A 290 kg truck battery rolls out sideways through an opening in a steel wall. We need the piece that keeps it in and that one hand can swing clear.

Datum: the pivot on the wall's inner face; y toward the mast, z up. The pivot is a 10 mm shoulder, 10 mm long, of which a spring washer and a shim take 2 mm. The wall reaches from z = -48, the opening's upper edge, to z = +40. The battery's end stands 9 mm inside the wall's face, from y = -39 to +218, with its top at z = -78. It may have 1 mm of play.

A fixed 6 mm pin stands at y = -14.1, z = +14.1. It must stop the piece both when it hangs down and when it is swung 90° toward the mast. A cross wall stands at y = -46.

In turns and on slopes the battery pushes outward with 0.9 kN. Dry hall; 150 a year.

The battery pushes the latch against the wall, so a flat plate that hangs across the opening is enough. The 9 mm gap less 1 mm of play gives 8 mm, which also fits the shoulder.

The tongue is 40 mm wide and reaches 130 mm below the pivot, so it overlaps the battery by 52 mm. If the push comes right at its tip, 82 mm below the opening's edge, it sees 900 x 82 / 427 mm³ = 173 MPa. S355 carries that.

A 64 mm disc round the 10.2 mm pivot hole makes room for a curved slot at 20 mm radius. The slot is 6.8 mm wide, and its two ends meet the fixed pin 90° apart, so one pin makes both stops. Swung up, the latch clears the battery's top by 46 mm.

The whole outline is one laser cut without bends. The piece is short enough to be tumbled, which takes the burr off an edge that hands touch, and is then zinc-plated.

The part in CadQuery (millimetres):

```python
"""Battery latch."""

import math
import cadquery as cq

PLATE = 8
LATCH_PIN_R = 20
LATCH_SWING = 90
STOP_PLAY = 0.4


def polar(r, angle, about=(0, 0)):
    return about[0] + r * math.cos(math.radians(angle)), about[1] + r * math.sin(math.radians(angle))


half = LATCH_SWING / 2 - math.degrees(STOP_PLAY / LATCH_PIN_R)
slot_r = (6 + 2 * STOP_PLAY) / 2
inner, outer = LATCH_PIN_R - slot_r, LATCH_PIN_R + slot_r
first, last = 90 - half, 90 + half

arm = (
    cq.Workplane("YZ")
    .center(0, -65)
    .rect(40, 130)
    .extrude(PLATE)
    .edges("|X")
    .fillet(12)
)

slot = (
    cq.Workplane("YZ")
    .moveTo(*polar(inner, first))
    .threePointArc(polar(inner, 90), polar(inner, last))
    .threePointArc(polar(slot_r, last + 90, polar(LATCH_PIN_R, last)), polar(outer, last))
    .threePointArc(polar(outer, 90), polar(outer, first))
    .threePointArc(polar(slot_r, first - 90, polar(LATCH_PIN_R, first)), polar(inner, first))
    .close()
    .extrude(PLATE)
)

pivot = cq.Workplane("YZ").circle(10.2 / 2).extrude(PLATE)

latch = (
    cq.Workplane("YZ")
    .circle(64 / 2)
    .extrude(PLATE)
    .union(arm)
    .cut(slot)
    .cut(pivot)
)

result = latch
```
